Air for a tyre enters the open end of a turning hollow axle, and this piece joins the still hose to it. Take the axle's end face as datum. The axle is 60 mm in diameter for 48 mm from there, followed by a shoulder. A sealed ball bearing of 60 x 78 x 10 mm sits against that shoulder, and a shaft seal of 60 x 75 x 8 mm needs a place between it and the end. The hose has a 50 mm bore and turns downward 120 mm beyond the axle's end. A thin bracket stops the piece from turning, with two M6 screws 78 mm apart. The axle runs at up to 65 rpm; the air is at 0.21 bar. Oil mist and some bilge water reach it. Each year needs 240.

Every working surface is round and must share one axis, so the piece is turned from 6061-T6 bar. It is anodised against the damp. Loads are small: the air pushes with 0.021 x π / 4 x 60² = 59 N.

The body is 96 mm in diameter and 58 mm long. At the open end it has the 78 mm bearing seat, then the 75 mm seal seat, both bored from the same end. Both are a light press fit. Behind them a 64 mm bore clears the axle, whose end stays 3 mm off the inner face.

The press fit alone does not hold the bearing in the warm. Aluminium grows more than steel, and the 0.03 mm of grip is gone at 0.03 / (78 × 11.6 × 10⁻⁶) = 33 K above the temperature of assembly. No shoulder then stops the air from pushing the piece off its bearing, so the outer ring is also bonded in with retaining compound. The air loads this bond with only 59 / (π × 78 × 10) = 0.024 MPa, and such compounds hold several MPa. Ring and seat are degreased first, and the compound is kept off the bearing's own seals. A worn bearing then comes out only with heat and a puller, and the shaft seal is renewed with it.

On the other side a 50 mm barb, 30 mm long, takes the hose and leaves 80 mm for its bend. It is smooth, so a worm-drive clip with a 12 mm band holds the hose on it. The air passage is 42 mm wide. Two M6 holes go 15 mm deep into the face beside the barb. They are blind and leave about 4 mm of wall to the clearance bore, so no air escapes past the screws.

The model, in build123d:

```python
"""Swivel. The axle's end face lies at z = 356; the axle runs on from there toward higher z, and the hose lies toward lower z."""

import math
from build123d import *

def sin(degrees):
    return math.sin(math.radians(degrees))


def tan(degrees):
    return math.tan(math.radians(degrees))


SWIVEL_BEARING, SWIVEL_SEAL = (60, 78, 10), (60, 75, 8)
AXLE_FROM = 356
SWIVEL_X, SWIVEL_TO, SWIVEL_D, SWIVEL_SCREW_R, SWIVEL_BEARING_X, SWIVEL_SEAL_X = 346, 404, 96, 39, 394, 369
HOSE_BORE = 50
BARB_L = 30


def outline(corners):
    """A closed outline through corners (u, v), or (u, v, radius) where it is rounded."""
    points, runs = [Vector(*c[:2]) for c in corners], []
    for k, (p, corner) in enumerate(zip(points, corners)):
        back, on = (points[k - 1] - p).normalized(), (points[(k + 1) % len(points)] - p).normalized()
        if len(corner) > 2 and corner[2]:
            half, r = back.get_angle(on) / 2, corner[2]
            runs.append((p + back * (r / tan(half)), p + (back + on).normalized() * (r / sin(half) - r), p + on * (r / tan(half))))
        else:
            runs.append((p,))
    with BuildSketch() as sketch:
        with BuildLine():
            for last, run in zip(runs[-1:] + runs, runs):
                if (last[-1] - run[0]).length > 1e-6:
                    Line(last[-1], run[0])
                if len(run) == 3:
                    ThreePointArc(*run)
        make_face()
    face = sketch.face()
    return face if face.normal_at().Z > 0 else -face


def turned(profile):
    """A solid of revolution about z, from corners (radius, z)."""
    with BuildPart() as part:
        with BuildSketch(Plane.XZ):
            add(outline(profile))
        revolve(axis=Axis.Z)
    return part.part


def holes(spots, d, depth):
    with Locations(*spots):
        Hole(d / 2, depth)


def at(point, way=(0, 0, 1)):
    return Plane(point, z_dir=way).location


NIP = 0.015
SWIVEL_SCREWS = [at((0, y, SWIVEL_X - 3), (0, 0, -1)) for y in (-SWIVEL_SCREW_R, SWIVEL_SCREW_R)]


def swivel_bores():
    """From the bearing's end, as (radius, z). The bearing's outer ring is pressed in with retaining compound."""
    bearing, seal = SWIVEL_BEARING[1] / 2 - NIP, SWIVEL_SEAL[1] / 2 - NIP
    return [(bearing + 0.5, SWIVEL_TO), (bearing, SWIVEL_TO - 0.5), (bearing, SWIVEL_BEARING_X), (seal, SWIVEL_BEARING_X), (seal, SWIVEL_SEAL_X), (32, SWIVEL_SEAL_X), (32, AXLE_FROM - 3), (21, AXLE_FROM - 3)]


with BuildPart() as part:
    r, barb = SWIVEL_D / 2, HOSE_BORE / 2
    add(turned([(21, SWIVEL_X - BARB_L), (barb - 1.5, SWIVEL_X - BARB_L), (barb, SWIVEL_X - BARB_L + 3), (barb, SWIVEL_X), (r - 1, SWIVEL_X), (r, SWIVEL_X + 1), (r, SWIVEL_TO), *swivel_bores()]))
    holes(SWIVEL_SCREWS, 6, 18)

result = part.part
```
